- Keeps the tail half of a strapped-on battery from sliding on an aluminium deck, and holds it clear of screw heads. One on each side of the centre line, 2,000 a year.
- Datum: aircraft's centre on the deck's top face; x aft, y outward, mm.
- Room on the deck: x from 62 to 120, y up to 26, where the deck's edge begins.
- A screw head at (65.5, 23) is 5.7 across and 1.65 high.
- A slanted window in the deck lies between x = 79 and 101.5 and reaches out to y = 15.5; the pad should not hang over it.
- The battery's underside is flat. At worst the two rear pads take all of its 160 N.
- Outdoors, -10 to 40 °C; must stay on when the battery is pulled off.

A flat shape with grip calls for sheet rubber. I use 3 mm EPDM with an adhesive back, cut on a steel-rule die, which is a cheap tool for an outline this small. At 3 mm the battery rides 1.35 mm above the screw head.

The pad is 49 mm long and 12 mm wide, with its outer edge at y = 24, inside the deck's edge. Its outer corners are cut off at a slant, which leaves about 1.6 mm to the screw head. On the inner side a notch 4 mm deep passes the window with 0.5 mm to spare.

About 460 mm² remains. If two pads carry the whole 160 N, the pressure is 80 / 460 = 0.17 MPa, light for rubber. The outline is symmetrical about its middle, so the same piece, turned half round, fits the other side.

The model, in build123d:

```python
"""Rear pad. The origin is the middle of its outer edge, on the underside, and lies at x = 91.5, y = 24 from the brief's datum; x aft, y outward."""

from build123d import *

PAD_T = 3
REAR_PAD = [(19, 0, 5), (24.5, -6, 5), (24.5, -12, 3), (13, -12, 3), (9, -8, 3)]


def outline(corners):
    """A face through (x, y, corner radius)."""
    with BuildSketch() as sketch:
        with BuildLine():
            FilletPolyline([c[:2] for c in corners], radius=[c[2] for c in corners], close=True)
        make_face()
    face = sketch.face()
    return Sketch([face if face.normal_at().Z > 0 else -face])


def about_y(half):
    return half + [(-x, y, r) for x, y, r in reversed(half)]


half = REAR_PAD

with BuildPart() as pad:
    extrude(outline(about_y(half)), amount=PAD_T)

result = pad.part
```
